At each end of a swimming robot a water-filled latex balloon sits in a cage, and this part, six a year, closes the cage's open end and carries it on the foot. With z = 0 on the cage's seat and x toward the toe, the cage has a seat 81 mm across, with a recess 74.6 mm across (75.4 at its mouth) and 2.4 mm deep, and M2 screws at y = ±40.3 mm; the foot offers two M3 threads at x = 20.5, y = ±11 mm on a face at z = -11 that fills the space beyond x = 10.5, and its sole plate passes 29.5 mm from the origin at 45 degrees, below the toe side. The part must add at least 35 mL to the cage's 240, hold the balloon's connector (10 mm stem, 16 x 2 mm flange with flats 13 mm apart) against turning, and withstand 50 N pushed across the cage at z = 38.5.

A shallow ring alone gives too little volume, so it continues into a cup, 36 mm across and 17 mm deep, in the free space behind it. The cup sits 11 mm off the axis, clear of the foot's mounting face. The lower edge of the ring is cut flat at 45 degrees and stands on the sole plate.

The push on the cage bends the mounting with 50 x 49.5 = 2.5 N m. Most of the cup's wall is 1.6 mm thick; beside the mounting's edge, where the push bends it across the print layers, it is 4 mm, thickened inward.

A 2 mm lip centres the cage, which rests on a flange 81 mm across and 3 mm thick. Below the flange the ring is 75 mm across, and the recess's mouth is 75.4 mm, so without the flange the cage would rest on the two lugs alone. A push along x, 50 x 38.5 = 1.9 N m at the seat, would rock it on their edges, 3.2 mm from the screws, and pull each M2 screw with 300 N. On the flange the cage tips about the rim, 40.5 mm from the screws, and the pull is 24 N. The M2 holes run on through the flange, and its lower edge is cut flat with the ring's. In the cup's floor, a raised rim fits the connector's flats with 0.15 mm of play, so one spanner is enough. The ring is printed in PETG on its cup, with supports under its back, flange and lugs. That leaves the face under the latex smooth.

The part in CadQuery (millimetres):

```python
"""Tank ring."""

import cadquery as cq

TOE = 103  # from the axis of the foot's joint to the tip of the foot
SOLE = -12  # underside of the sole plate, from the same axis
FLOOR_T = 3.5
FLOOR = SOLE + FLOOR_T
FOOT_W = 110
TANK_X, TANK_Z, TANK_LEAN = 62.5, 21, 45
CAGE_R, CAGE_H, DOME_R, CAGE_WALL = 38, 71.5, 33, 2.2  # with ring and cup, room for all 300 g of water
CAGE_SCREW_Y = 40.3
LUG_R = 3.2
LUG_T = 5
RING_R, RING_H, RING_BACK, RING_FILLET = 37.5, 11, 2.5, 3
SEAT_R, SEAT_T = 40.5, 3  # the flange on which the cage rests; the ring alone is narrower than the mouth of the cage's recess
LIP_R = 36.9
LIP_H = 2
RING_SCREWS = [(20.5, y) for y in (-11, 11)]
CUP_X, CUP_R, CUP_WALL, CUP_L = -11, 18, 1.6, 17  # the tank runs on behind the ring
CUP_BRACE = 4  # the cup's wall beside the edge of the foot's mounting face, where a knock on the cage bends it across its layers
SPIGOT_D = 10
SPIGOT_FLANGE_D, SPIGOT_FLANGE_T, SPIGOT_FLATS = 16, 2, 13
SPIGOT_SEAT_D, SPIGOT_PLAY = 19, 0.15  # a rim in the cup holds the flange by its flats
SPIGOT = (CUP_X, 0, RING_BACK - RING_H - CUP_L)
M3_CLEAR, M2_CLEAR, SINK_D = 3.4, 2.4, 6.8
LEAD_IN = 0.4
END_FOR_END = (0, 180)


def turned(points):
    """A solid of revolution about z, from (radius, z) points."""
    return cq.Workplane("XZ").polyline(points).close().revolve(360, (0, 0, 0), (0, 1, 0))


def bore(d, depth):
    """A hole down from z = 0, with its lead-in."""
    return turned([(0, 0), (d / 2 + LEAD_IN, 0), (d / 2, -LEAD_IN), (d / 2, -depth), (0, -depth)])


def under_floor(height):
    """In the tank's coordinates, all that lies less than height above the sole plate."""
    return (
        cq.Workplane("XY", origin=(0, 0, SOLE - 10))
        .box(TOE, FOOT_W, FLOOR + height - (SOLE - 10), centered=(False, True, False))
        .translate((-TANK_X, 0, -TANK_Z))
        .rotate((0, 0, 0), (0, 1, 0), -TANK_LEAN)
    )


def tank_room():
    """The room in cup, ring and cage. It takes 282 mL inside the ribs, and 300 with the latex 1 mm proud in the slots."""
    cup = (
        cq.Workplane("XY", origin=SPIGOT)
        .circle(CUP_R - CUP_WALL)
        .extrude(CUP_L + 1)
        .faces("<Z").edges().fillet(2)
    )
    brace = cq.Workplane("XY", origin=(CUP_X + CUP_R - CUP_BRACE, 0, SPIGOT[2])).box(
        CUP_R, 2 * CUP_R, 3 * CUP_L, centered=(False, True, True)
    )
    cage = (
        cq.Workplane("XY", origin=(0, 0, floor))
        .circle(CAGE_R - CAGE_WALL)
        .extrude(CAGE_H - CAGE_WALL - floor)
        .faces("<Z").edges().fillet(RING_FILLET)
        .faces(">Z").edges().fillet(DOME_R - CAGE_WALL)
    )
    return cup.cut(brace).union(cage).cut(under_floor(CUP_WALL))


def flange(play):
    """The spigot's flange with its two flats."""
    return (
        cq.Workplane("XY")
        .circle(SPIGOT_FLANGE_D / 2 + play)
        .extrude(SPIGOT_FLANGE_T)
        .intersect(cq.Workplane("XY").box(2 * SPIGOT_FLANGE_D, SPIGOT_FLATS + 2 * play, 4 * SPIGOT_FLANGE_T))
    )


floor = RING_BACK - RING_H
ring = turned([(0, -RING_H), (RING_R, -RING_H), (RING_R, -SEAT_T), (SEAT_R, -SEAT_T), (SEAT_R, 0), (LIP_R, 0), (LIP_R, LIP_H), (0, LIP_H)])
ring = ring.union(cq.Workplane("XY", origin=(CUP_X, 0, -RING_H)).circle(CUP_R).extrude(-CUP_L))

lug = (
    cq.Workplane("XY", origin=(0, CAGE_SCREW_Y, 0))
    .circle(LUG_R)
    .extrude(-LUG_T)
    .union(cq.Workplane("XY", origin=(0, CAGE_SCREW_Y - LUG_R / 2, 0)).rect(2 * LUG_R, LUG_R).extrude(-LUG_T))
)
nut_stop = cq.Workplane("XY", origin=(0, RING_R - 1, -RING_H)).box(
    2 * LUG_R, CAGE_SCREW_Y - 2.1 - (RING_R - 1), RING_H - LUG_T, centered=(True, False, False)
)  # keeps the nut from turning
for turn in END_FOR_END:
    ring = ring.union(lug.rotate((0, 0, 0), (0, 0, 1), turn))
    ring = ring.union(nut_stop.rotate((0, 0, 0), (0, 0, 1), turn))

ring = ring.cut(
    cq.Workplane("XY")
    .pushPoints([(0, -CAGE_SCREW_Y), (0, CAGE_SCREW_Y)])
    .circle(M2_CLEAR / 2)
    .extrude(-LUG_T)
)  # through flange and lug
ring = ring.cut(under_floor(0))  # flat that stands on the sole plate
ring = ring.cut(tank_room())

spigot_seat = cq.Workplane("XY").circle(SPIGOT_SEAT_D / 2).extrude(SPIGOT_FLANGE_T).cut(flange(SPIGOT_PLAY))
ring = ring.union(spigot_seat.translate(SPIGOT))
ring = ring.cut(bore(SPIGOT_D + 0.4, RING_BACK).translate(SPIGOT))

# ISO 10642 M3 screws
result = (
    ring.copyWorkplane(cq.Workplane("XY", origin=(0, 0, floor)))
    .pushPoints(RING_SCREWS)
    .cskHole(M3_CLEAR, SINK_D, 90)
)
```
